This small valve member sets the cooking pressure of a pressure cooker. Heights are from the edge of its seat, with the valve shut.
- The seat is a sharp round edge 6 mm across, in a body with a 10 mm bore above it. Steam at up to 90 kPa pushes from below.
- A spring of 7 mm inside diameter presses the poppet down. Its lower end must stand at 22.7.
- A bush with a 5.4 mm bore slides on the stem above the spring. At the vent setting its top rises to 36.5 and must then hold the poppet 1.2 mm open.
- A silicone washer with a 4.7 mm bore wipes the stem at 20.5 to 20.9; nothing else may touch it when the valve is shut.
- The poppet leaves with the lid's handle for rinsing, so spring and bush must stay on it. Its head passes an 8 mm hole.
- Needed: 100,000 a year, in steam and salt.

Turned from stainless 304 bar, the poppet is a head and a long stem in one piece. The head has a 90° cone that meets the seat's edge and centres itself there. It is 7.6 mm across, so it overlaps the edge by 0.8 mm all round and still passes the 8 mm hole.

The stem is 5 mm thick. That gives the bush 0.2 mm of play all round and stretches the silicone washer by 0.3 mm, enough to wipe without gripping hard.

Two grooves, 4 mm in diameter, take bought E-clips 0.7 mm thick. The lower clip's top stands at 22.7 and carries the spring; its underside stays 1.1 mm above the washer. The upper clip's underside is at 35.3. When the bush rises to 36.5 it picks up this clip and lifts the poppet by the 1.2 mm asked. The same two clips keep spring and bush on the stem. The stem ends at 38, with a chamfer to lead it through the washer.

CAD program (OpenSCAD, mm):

```openscad
// Regulator poppet.

$fn = 96;

BUSH_TOP = 27.5;
SEAT_D = 6;
SEAT_Z = -9;
POPPET_D = 7.6;
POPPET_HEAD = 2.8;
STEM_D = 5;
REGULATOR_STEM = 38;
// at vent the bush holds the poppet open by its upper E-clip, DIN 6799
VENT_LIFT = 1.2;
CLIP_GROOVE = 4;
CLIP_T = 0.7;
SPRING_CLIP_Z = 22;
CLIP_Z = BUSH_TOP - SEAT_Z - VENT_LIFT;

// A solid of revolution about z through (r, z) points.
module turned(points) {
    rotate_extrude()
        polygon(points);
}

// A cone of 90 degrees that meets the seat's edge at z = 0.
function poppet_outline(stem) =
    let (r = POPPET_D / 2, s = STEM_D / 2, cone = (POPPET_D - SEAT_D) / 2)
    [
        [0, -1.2],
        [SEAT_D / 2 - 1.2, -1.2],
        [r, cone],
        [r, POPPET_HEAD],
        [s + 0.3, POPPET_HEAD],
        [s, POPPET_HEAD + 0.3],
        [s, stem - 0.5],
        [s - 0.5, stem],
        [0, stem]
    ];

module make_poppet(stem, grooves) {
    difference() {
        turned(poppet_outline(stem));
        for (groove_z = grooves)
            translate([0, 0, groove_z - 0.05])
                ring(STEM_D + 1, CLIP_GROOVE, CLIP_T + 0.05);
    }
}

module ring(outer, inner, height) {
    linear_extrude(height)
        difference() {
            circle(d = outer);
            circle(d = inner);
        }
}

make_poppet(REGULATOR_STEM, [CLIP_Z, SPRING_CLIP_Z]);
```
